Sludge is drawn from a crawler's lifting head into a fixed pipe in its body. The line crosses the lift's axis in a ball joint, and this is the moving half.

Measured from the joint's centre, which lies on the lift's axis:
- A fixed socket holds an O-ring of 7 mm cord in the centre plane. It seals on a sphere of 120 mm.
- A plastic seat behind the O-ring surrounds the same sphere with a gap of 0.4. Its mouth is 98 wide at the ball and narrows to a 76 mm pipe bore.
- In front, a tube of 80 outside and 76 inside joins the ball to the head.
- The head swings 35 degrees up and 10 down. At work it floats within 10 degrees each way.
- The line is at 0.8 bar below atmosphere and carries oily sludge with sand and lumps.

Twelve a year.

The O-ring must never run over a seam or off the edge. So the ball is turned from stainless 316 hollow bar in one chucking, and polished.

It is cut off 40 behind the centre and 42 ahead. The sphere then reaches asin(40/60) = 42 degrees back and 44 forward from the centre plane, and at 35 degrees of lift the O-ring still has about 7 degrees, or 7 mm, before the edge.

The bore is 76, like the pipe. At 10 degrees the back edge moves sideways by 40 x sin 10 = 7 mm, so the bore flares there to 84 over 20 mm, which takes up 4 of the 7. The rest stands into the bore on one side, where the edge points downstream. On the other side the edge reaches 42 x cos 10 + 7 = 48 from the pipe's axis, still inside the seat's mouth at 49, so no ledge faces the sludge. In front a socket 80.4 wide and 12 deep takes the tube for welding. The wall at both ends is still about 2.7 mm.

The model, in CadQuery:

```python
"""Swivel ball."""

import cadquery as cq

PIPE_D = 80
PIPE_WALL = 2
PIPE_HOLE = PIPE_D + 0.4
BALL_R = 60
BALL_BACK = 40
BALL_FRONT = 42
BALL_SOCKET = 12
BALL_FLARE = (4, 20)

bore = PIPE_D / 2 - PIPE_WALL
slab = (
    cq.Workplane("XY", origin=(0, 0, -BALL_BACK))
    .circle(2 * BALL_R)
    .extrude(BALL_BACK + BALL_FRONT)
)
flare = cq.Solid.makeCone(
    bore + BALL_FLARE[0], bore, BALL_FLARE[1], pnt=cq.Vector(0, 0, -BALL_BACK)
)
ball = (
    cq.Workplane("XY")
    .sphere(BALL_R)
    .intersect(slab)
    .faces(">Z")
    .workplane()
    .cboreHole(2 * bore, PIPE_HOLE, BALL_SOCKET)
    .cut(flare)  # keeps the bore open as the head floats
)

result = ball
```
